- Needed: the skin along the starboard flank of a flooded underwater vehicle, 20 a year.
- Datum: nose and axis of the hull, y aft, z up.
- Edges at y 1369 and 5575, and at z 248 above and below the axis.
- The propulsor's ring, as wide as the hull, turns behind the aft edge, from y 5580. The skin must never touch it.
- Outer radius 594 at y 1500, 741 at 2000, 800 at 3000, 771 at 4000, 622 at 5000, 482 at 5500, in a fair curve.
- Seven rims carry it, with M8 threads 11 degrees above and below the horizontal, at y 1383, 2188, 3026, 3456, 4372, 4799 and 5498. The rim at 3456 is fixed; the others can slide 4 mm each way.
- A 14 kg sonar array lies outside it from y 3060 to 4440, 11 degrees below the horizontal. It is screwed through the skin into the rims at 3456 and 4372. Its 10 mm cable comes in at y 3280.
- Seawater, -10 to 50 °C, fitted at 20 °C.
- No composite lay-up in the shop.

The array settles the length. A cross seam at the fixed rim would fall under it, right at its screws, so the flank is one piece, 4.2 m long.

PVC sheet formed over a plug gives the curve with little tooling. The draw is shallow, so 10 mm sheet is enough for a finished 9 mm, and that leaves 4.2 mm under the countersunk M8 heads.

PVC grows about 50 millionths per kelvin more than an aluminium frame. From the fixed rim to the aft end is 2.1 m, so 30 K moves that end by 3.2 mm, within what the rims can slide. In the heat that leaves 1.8 mm of the 5 mm gap to the propulsor's ring. The holes can therefore be round, 9 mm across, instead of slots.

The 14 holes take one screw each. At the array's two rims they follow the array's straight line instead of the hull's curve. The cable passes a 50 mm hole, wide enough for its plug and a bend.

The part in CadQuery (millimetres):

```python
"""Side starboard."""

import math
import cadquery as cq

LENGTH = 6500
AXIS = 800  # height of the hull's axis
OFFSETS = [(0, 50), (300, 128), (600, 250), (900, 372), (1200, 480), (1500, 594), (1750, 680), (2000, 741), (2500, 792),
           (3000, 800), (3500, 794), (4000, 771), (4500, 717), (5000, 622), (5500, 482), (6000, 312), (6425, 119)]  # y, radius
BAND = 90  # the fair line is followed in straight lengths up to this
SKIN = 9
SEAM, SEAM_Z = 4, 250  # width of the seams, height of the flank seams
SKIN_ANGLES = (-74, -38, -11, 11, 38, 74)  # flush screws on each half of a rim
SKIN_ROW = 16  # from a ring seam to its screws
COUNTERSINK = {6: 14, 8: 18.6}
VENT_D = 50
WEBS, WEB_T = (1410, 2225, 3060, 3485, 4320, 4745, 5525), 15  # fore faces
RIM_W = 60
RIM_AFT = (4, 5, 7)  # rims that lie behind their web
SLIDING_RIMS = (0, 1, 2, 4, 5, 6)
RIM_FLOAT = 4
ARRAY_ANGLE = -11
ARRAY_CABLE_Y = 3280
ROTOR_Y = 5580
ROTOR_W = 100
SKIN_GAP = 5
BULKHEAD_Y = 5720
BULKHEAD_T = 20
CLEARANCE = {4: 4.5, 5: 5.5, 6: 6.6, 8: 9, 10: 11, 12: 13.5, 16: 17, 30: 31}
MERIDIAN = cq.Plane(origin=(0, 0, 0), xDir=(0, 0, -1), normal=(1, 0, 0))  # sketches of radius and y
WEB_FACES = [(y, y + WEB_T) for y in WEBS] + [(BULKHEAD_Y, BULKHEAD_Y + BULKHEAD_T)]
RIM_GAPS = [RIM_FLOAT * (k in SLIDING_RIMS) for k in range(len(WEB_FACES))]
RIMS = [back + RIM_GAPS[k] if k in RIM_AFT else front - RIM_GAPS[k] - RIM_W for k, (front, back) in enumerate(WEB_FACES)]  # fore faces
FAIR_LINE = cq.Edge.makeSpline([cq.Vector(y, r, 0) for y, r in OFFSETS])
LOFTING = [FAIR_LINE.positionAt(k / 500).toTuple()[:2] for k in range(501)]
BREAKS = sorted([0, *RIMS, *(y + RIM_W for y in RIMS), ROTOR_Y, ROTOR_Y + ROTOR_W, OFFSETS[-1][0]])
STATIONS = [a + (b - a) * k / n for a, b in zip(BREAKS, BREAKS[1:]) for n in [1 if a == ROTOR_Y else math.ceil((b - a) / BAND)] for k in range(n)] + BREAKS[-1:]


def between(rows, y):
    k = min(max(sum(row[0] <= y for row in rows), 1), len(rows) - 1)
    (y0, r0), (y1, r1) = rows[k - 1], rows[k]
    return r0 + (r1 - r0) * (y - y0) / (y1 - y0)


def line(depth):
    """The hull's line, so far below its surface."""
    return [(y, between(LOFTING, y) - depth * math.hypot(1, (between(LOFTING, y + 20) - between(LOFTING, y - 20)) / 40)) for y in STATIONS]


LINES = {depth: line(depth) for depth in (0, SKIN)}


def radius(y, depth=0):
    return between(LINES[depth], y)


def slope(y):
    return radius(y + 0.5) - radius(y - 0.5)


def profile(y0, y1, depth=0):
    return [(radius(y, depth), y) for y in (y0, *(s for s in STATIONS if y0 + 0.1 < s < y1 - 0.1), y1)]


def radial(angle):
    return cq.Location((0, 0, 0), (0, 1, 0), 90 - angle)


def on_skin(angle, y, lean=None):
    """A frame on the hull's surface: z outward, y aft."""
    tilt = math.degrees(math.atan(slope(y) if lean is None else lean))
    return radial(angle) * cq.Location((0, y, radius(y)), (1, 0, 0), tilt)


def lifted(places, z):
    return [place * cq.Location((0, 0, z)) for place in places]


SCREW_ROW = [round(y + RIM_W / 2 - 24 * slope(y + RIM_W / 2)) for y in RIMS]  # the screws lean with the skin
FORE_SEAM = SCREW_ROW[0]
AFT_SEAM = SCREW_ROW[3]
SKIN_END = ROTOR_Y - SKIN_GAP
ARRAY_LEAN = (radius(SCREW_ROW[4]) - radius(AFT_SEAM)) / (SCREW_ROW[4] - AFT_SEAM)


def skin_holes(k, angles=SKIN_ANGLES):
    """The skin's screws on the port half of a rim."""
    holes = []
    for angle in angles:
        if k in (3, 4) and abs(angle) == abs(ARRAY_ANGLE):
            holes.append(on_skin(angle, SCREW_ROW[k], ARRAY_LEAN))
        else:
            holes += [on_skin(angle, SCREW_ROW[k] + row) for row in ((-SKIN_ROW, SKIN_ROW) if k in (0, 3) else (0,))]
    return holes


def holes_in(y0, y1, z0, z1):
    found = []
    for k in range(7):
        for at in skin_holes(k):
            _, y, z = at.toTuple()[0]
            if y0 < y < y1 and z0 < z < z1:
                found.append(at)
    return found


SIDE_SCREWS = holes_in(FORE_SEAM, SKIN_END, -SEAM_Z, SEAM_Z)


def shell(y0, y1, outer=0, inner=SKIN):
    """The section between two lines of the hull, turned about its axis."""
    return (
        cq.Workplane(MERIDIAN)
        .polyline(profile(y0, y1, outer) + profile(y0, y1, inner)[::-1])
        .close()
        .revolve(360, (0, 0, 0), (0, 1, 0))
    )


def make_side_port():
    # A countersink starts 1 mm out, to run clear of a curved face.
    return (
        cq.Workplane("XY")
        .box(AXIS, LENGTH, 2 * SEAM_Z - SEAM, centered=(False, False, True))
        .intersect(shell(FORE_SEAM + SEAM / 2, SKIN_END))
        .pushPoints(lifted(SIDE_SCREWS, 1))
        .cskHole(CLEARANCE[8], COUNTERSINK[8] + 2, 90, 2 * SKIN + 1)
        .pushPoints([on_skin(ARRAY_ANGLE, ARRAY_CABLE_Y)])
        .hole(VENT_D, 2 * SKIN)
    )


result = make_side_port().mirror("YZ")
```
